- Job: carry one phase's windings on a transformer limb and insulate them from earthed iron, at 3 kV for one minute.
- Datum: the limb's axis at mid-height; x along the core, y to the rear, in mm.
- Iron: limb 60 x 80, yokes 160 apart, next coil's axis 120 away in x.
- Winding: 148 high, built up 20.4 all round and 24.4 in front. The innermost wire is 2.65 thick.
- Wedges, 30 x 50, 1.8 thick on average with 2° of taper, are driven from both ends along the limb's front and rear faces until 5 stands out.
- Leads in 4.2 sleeves leave upward at x = 0, ±16 and ±32 in front, and at 16 and ±32 behind.
- A 4.2 earth wire runs upright at (44, 67) and is put in sideways.
- Cable ties, 2.5 x 1, hold leads on top at (−42, 68), (56, 25), (56, −35) and (−55, 52).
- Heat: windings average 120 °C, after a varnish dip and bake.
- Yearly number: 1,800.

With 1,800 a year, a mould with two slides pays. PA6-GF30 V0 insulates and stays stiff in the heat.

The bore is 61 x 81 mm at mid-height, 1 mm over the limb, and widens at 0.5° toward both ends for the cores. Seats sloped at 2° match the wedges. The wall is 4 mm at most and about 2 mm at the seats' ends, where 3 kV means 1.5 kV/mm.

The tube's outer corners have a 6 mm radius. The first wire's outside then stretches 2.65 / (12 + 2.65) = 18%.

Flanges 119 mm wide leave 1 mm to the next coil. Their inner faces slope 0.5°, so the slides can draw to front and rear. Slots of 4.5 mm, five in front and five behind, let the leads out, and ribs 2.5 mm high stiffen the flange between them. The whole is 159 mm high in the 160 mm window.

A 4.1 mm keyhole with a 3.2 mm throat grips the earth wire. Small slots in the top flange take the ties.

The model, in CadQuery:

```python
"""Bobbin."""

import cadquery as cq
from math import radians, tan

DRAFT = 0.5
SLOPE = tan(radians(DRAFT))
LIMB = 60
STACK = 80
BORE_W, BORE_D, BORE_R = LIMB + 1, STACK + 1, 1
EYE_W, EYE_D, EYE_R = 68, 89, 6  # outside of the tube
COIL_H, FLANGE_T, RIB_H, RIB_T = 148, 3, 2.5, 2.5
FLANGE_W, FLANGE_D, FLANGE_R, LEDGE, LEDGE_STEP = 119, 140, 15, 13, 0.6
SLOTS, SLOT_PITCH, SLOT_W, TAG_HOLE = 5, 16, 4.5, 2
SLOT_X = [(k - SLOTS // 2) * SLOT_PITCH for k in range(SLOTS)]
BOBBIN_H = COIL_H + 2 * (FLANGE_T + RIB_H)
WEDGE_W, WEDGE_L, WEDGE_T, WEDGE_ANGLE, WEDGE_PROUD, WEDGE_DRIVE = 30, 50, 1.8, 2, 5, 1
WEDGE_RISE = BOBBIN_H / 2 + WEDGE_PROUD - WEDGE_L / 2
STAR_Y = 52
TIE_Y = (25, -35)
TIE_X, STAR_TIE_X, TIE_WEB, TIE_SLOT = -42, -55, 3.6, (3, 1.4)
KEYHOLE = (44, 67)
KEYHOLE_D = 4.1
KEYHOLE_THROAT = 3.2


def flange_profile(front, back):
    """Drafted inner face of a bobbin flange (y, z), with the step to its front ledge."""
    edge = FLANGE_D / 2
    return [(y, COIL_H / 2 + abs(y) * SLOPE + step)
            for y, step in ((front, LEDGE_STEP), (-edge, LEDGE_STEP), (-edge, 0), (0, 0), (back, 0))]


def wedge_thickness(along):
    """Measured from the wedge's middle toward its head."""
    return WEDGE_T + along * tan(radians(WEDGE_ANGLE))


back, face = FLANGE_D / 2, COIL_H / 2 + FLANGE_T
front, x, y = -back - LEDGE, EYE_W / 2 - EYE_D / 2 * SLOPE, EYE_D / 2
top = cq.Workplane("XY", origin=(0, 0, face))

bobbin = (
    cq.Workplane("XY", origin=(0, -LEDGE / 2, face))
    .rect(FLANGE_W, FLANGE_D + LEDGE)
    .extrude(-FLANGE_T)
    .edges("|Z and >Y").fillet(FLANGE_R)
    .edges("|Z and <Y").fillet(2)
)
lead_slots = (
    top.rarray(SLOT_PITCH, EYE_D + back + 1, SLOTS, 2)
    .slot2D(back, SLOT_W, 90)
    .extrude(-FLANGE_T)
)
front_tags = (
    cq.Workplane("XY", origin=(0, front + LEDGE / 2, face))
    .rarray(SLOT_PITCH, 1, SLOTS + 1, 1)
    .circle(TAG_HOLE / 2)
    .extrude(-FLANGE_T)
)
back_tags = (
    cq.Workplane("XY", origin=(0, back - FLANGE_R / 2, face))
    .rarray(FLANGE_W - FLANGE_R, 1, 2, 1)
    .circle(TAG_HOLE / 2)
    .extrude(-FLANGE_T)
)
keyhole = top.pushPoints([KEYHOLE]).circle(KEYHOLE_D / 2).extrude(-FLANGE_T)
throat = (
    top.pushPoints([(KEYHOLE[0], KEYHOLE[1] + KEYHOLE_D / 2)])
    .rect(KEYHOLE_THROAT, KEYHOLE_D)
    .extrude(-FLANGE_T)
)
bobbin = bobbin.cut(lead_slots).cut(front_tags).cut(back_tags).cut(keyhole).cut(throat)
bobbin = (
    bobbin.edges("|Z")
    .edges(cq.selectors.BoxSelector(
        (KEYHOLE[0] - 2, back - 0.5, face - FLANGE_T), (KEYHOLE[0] + 2, back + 0.5, face)))
    .fillet(1)  # its lead-in
)

inside = (
    cq.Workplane("YZ")
    .polyline([(front, 0), (back, 0), *flange_profile(front, back)[::-1]])
    .close()
    .extrude(FLANGE_W, both=True)
)
tube = (
    cq.Workplane("XY")
    .polyline([(EYE_W / 2, 0), (x, y), (-x, y), (-EYE_W / 2, 0), (-x, -y), (x, -y)])
    .close()
    .extrude(BOBBIN_H / 2)
    .edges("|Z and (>Y or <Y)").fillet(EYE_R)
)
bobbin = bobbin.cut(inside).union(tube)

for at in SLOT_X[:-1]:  # ribs between the slots
    rib = (
        cq.Workplane("YZ", origin=(at + SLOT_PITCH / 2, 0, 0))
        .polyline([(-back, face), (back, face), (y, face + RIB_H), (-y, face + RIB_H)])
        .close()
        .extrude(RIB_T / 2, both=True)
    )
    bobbin = bobbin.union(rib)

bore = (
    cq.Workplane("XY")
    .placeSketch(cq.Sketch().rect(BORE_W, BORE_D).vertices().fillet(BORE_R))
    .extrude(BOBBIN_H, taper=-DRAFT)
)
# seats of the wedges
seat_d = STACK + 2 * wedge_thickness(-WEDGE_RISE - WEDGE_DRIVE)
spread = 2 * BOBBIN_H * tan(radians(WEDGE_ANGLE))
seats = (
    cq.Workplane("XY")
    .rect(WEDGE_W, seat_d)
    .workplane(offset=BOBBIN_H)
    .rect(WEDGE_W + spread, seat_d + spread)
    .loft(ruled=True)
)
bobbin = bobbin.cut(bore).cut(seats).mirror("XY", union=True)

inset = TIE_WEB + TIE_SLOT[1] / 2
star_step = (TIE_WEB + TIE_SLOT[1]) / 2
ties = (
    top.pushPoints([(TIE_X, back - inset),
                    (STAR_TIE_X, STAR_Y - star_step), (STAR_TIE_X, STAR_Y + star_step)])
    .rect(*TIE_SLOT)
    .extrude(-FLANGE_T)
)
side_ties = (
    top.pushPoints([(FLANGE_W / 2 - inset, at) for at in TIE_Y])
    .rect(*TIE_SLOT[::-1])
    .extrude(-FLANGE_T)
)

result = bobbin.cut(ties).cut(side_ties)
```
